- One of four distance pieces that hold a travel gearbox and motor, 2.5 kg together, off the side of a robot's bogie.
- It stands between the bogie's side plate and the gearbox's mounting plate, whose faces are 18 mm apart and parallel.
- Both plates take M5 screws at ±36 mm along and ±27 mm up from the wheel axle.
- A gear of 74 mm outside diameter turns on that axle, in the same gap.
- Drive torque to react: 11 N m about the axle, shared by the four, reversing.
- Indoors, 480 a year.

The screw clamps the two plates together through the piece, so it only has to resist compression and stay square. A plain sleeve does that, parted off 10 mm 6061-T6 bar on a lathe.

The gear limits its diameter. Each screw is √(36² + 27²) = 45 mm from the axle and the gear's tips reach 37 mm, so a 10 mm sleeve clears them by 3 mm. A 16 mm sleeve would touch.

The bore is 5.5 mm, normal clearance for M5. Inside the end chamfers, that leaves 35 mm² of face. With about 6 kN of screw tension it carries 170 MPa, under the alloy's 240 MPa.

Drive torque adds about 11 / (4 × 0.045) = 61 N sideways at each screw, which friction under that clamping holds. Length is the one dimension to control, at 18 mm for all four. The ends have small chamfers.

The model, in CadQuery:

```python
"""Drive standoff."""

import cadquery as cq

CLEARANCE = {3: 3.4, 4: 4.5, 5: 5.5, 6: 6.6, 8: 9}  # ISO 273 medium
LEAD_IN = 0.4
STANDOFF_L = 18

bore = CLEARANCE[5]
d = 10
length = STANDOFF_L

result = (
    cq.Workplane("XY")
    .circle(d / 2)
    .circle(bore / 2)
    .extrude(length)
    .edges("%CIRCLE")
    .chamfer(LEAD_IN)
)
```
